A hospital cart carries a 10.8 kg battery in an opening in its cast deck, and we need the piece that holds it down. Taking the deck's top face as datum, the battery's top is 46 mm up, and the battery is 196 mm wide. Two M5 threads in the deck lie 232 mm apart, centred on it. A foam pad, 180 × 28 mm and 3 mm thick, goes on top of the battery and should be squeezed by about a third. Webbing lifting loops lie flat on the battery, starting 37 mm to each side of the line between the threads, and must stay free. When the cart bumps over a sill the battery may push up with its own weight, 106 N. Porters remove the piece to change the battery, indoors, on 1,000 carts a year.

The piece has to bridge the battery, press on the pad and come off with two screws. A hat-shaped strip does this in one piece. It is laser-cut from 2 mm DC01 steel, bent four times and zinc plated.

- **Height:** the underside of the bridge is 48 mm above the deck. That leaves 2 mm for the 3 mm pad.
- **Width inside:** 202 mm, so each leg clears the battery by 3 mm.
- **Strip width:** 30 mm covers the 28 mm pad and passes between the lifting loops.
- **Feet:** they turn outward, with 5.5 mm holes 232 mm apart, so a driver reaches both screws from above.
- **Strength:** taken as a free-ended beam of 202 mm, with 106 N spread over the pad's 180 mm, it bears 53 N × (101 − 45) mm = 3.0 N m. With a section modulus of 20 mm³ that is 148 MPa, and DC01 can yield from about 140 MPa. The legs stiffen the ends, so the true figure is lower: with the feet taken as hinged, the most is 1.7 N m at the upper bends, or 85 MPa, which the strip bears.
- **Bends:** the inner radius equals the sheet's thickness.

The model, in build123d:

```python
"""Battery strap. z is the height above the floor, so the deck's top face is at 146; x is measured from the line between the deck's two threads, which in the cart lies at BATTERY_X."""

import math
from typing import NamedTuple
from build123d import *

DECK_TOP = 146
BATTERY, BATTERY_X, BATTERY_Z = (160, 196, 131), -131, 61  # a U1 block on its side
CRADLE_Y = 102
STRAP_T, STRAP_W, PAD_T, BOLT_Y = 2, 30, 3, 116
STRAP_BOLTS = [(BATTERY_X, side * BOLT_Y) for side in (1, -1)]
UP = (0, 0, 1)
CLEAR = {2: 2.4, 2.5: 2.9, 3: 3.4, 4: 4.5, 5: 5.5, 6: 6.6, 8: 9}


class Bore(NamedTuple):
    """A drilled hole: its mouth, direction, drill and depth; tap and thread depth, countersink, counterbore (diameter, depth), or reamer, if any."""

    at: tuple
    along: tuple
    d: float
    depth: float
    tap: float = 0
    thread: float = 0
    sink: float = 0
    counter: tuple = ()
    ream: bool = False
    blind: bool = False


def drill(bores):
    """Takes the bores out of the part that is being built."""
    cutters = []
    for b in bores:
        mouth = Plane(b.at, z_dir=b.along)
        steps = [(b.d, b.depth), (b.tap, b.thread), b.counter or (0, 0)]
        cutters += [Solid.make_cylinder(d / 2, depth, mouth) for d, depth in steps if d]
        if b.sink:
            cutters.append(Solid.make_cone(b.sink / 2, 0, b.sink / 2, mouth))
    add(cutters, mode=Mode.SUBTRACT)


def hat(half, low, high, brim, t):
    """The section of a channel with brims, as (y, z): its floor's outer face at low, the brims' far face at high; bent at an inner radius of t."""
    way = 1 if high > low else -1
    side = [(half, low), (half, high - way * t), (brim, high - way * t), (brim, high), (half - t, high), (half - t, low + way * t)]
    with BuildSketch(Plane.YZ) as section:
        Polygon(*(side + [(-y, z) for y, z in side[::-1]])[::way], align=None)
        for (y, z), radius in zip(side, (2 * t, t, 0, 0, 2 * t, t)):
            if radius:
                fillet([v for v in section.vertices() if math.dist((abs(v.X), v.Y), (y, z)) < 0.01], radius)
    return section.sketch


CRADLE_BRIM = BOLT_Y + 10
STRAP_TOP = BATTERY_Z + BATTERY[2] + PAD_T - 1 + STRAP_T  # the pad is squeezed by a third

with BuildPart() as strap:
    extrude(hat(CRADLE_Y + 1, STRAP_TOP, DECK_TOP, CRADLE_BRIM, STRAP_T), STRAP_W / 2, both=True)
    drill([Bore((0, y, DECK_TOP), UP, CLEAR[5], STRAP_T) for _, y in STRAP_BOLTS])

result = strap.part
```
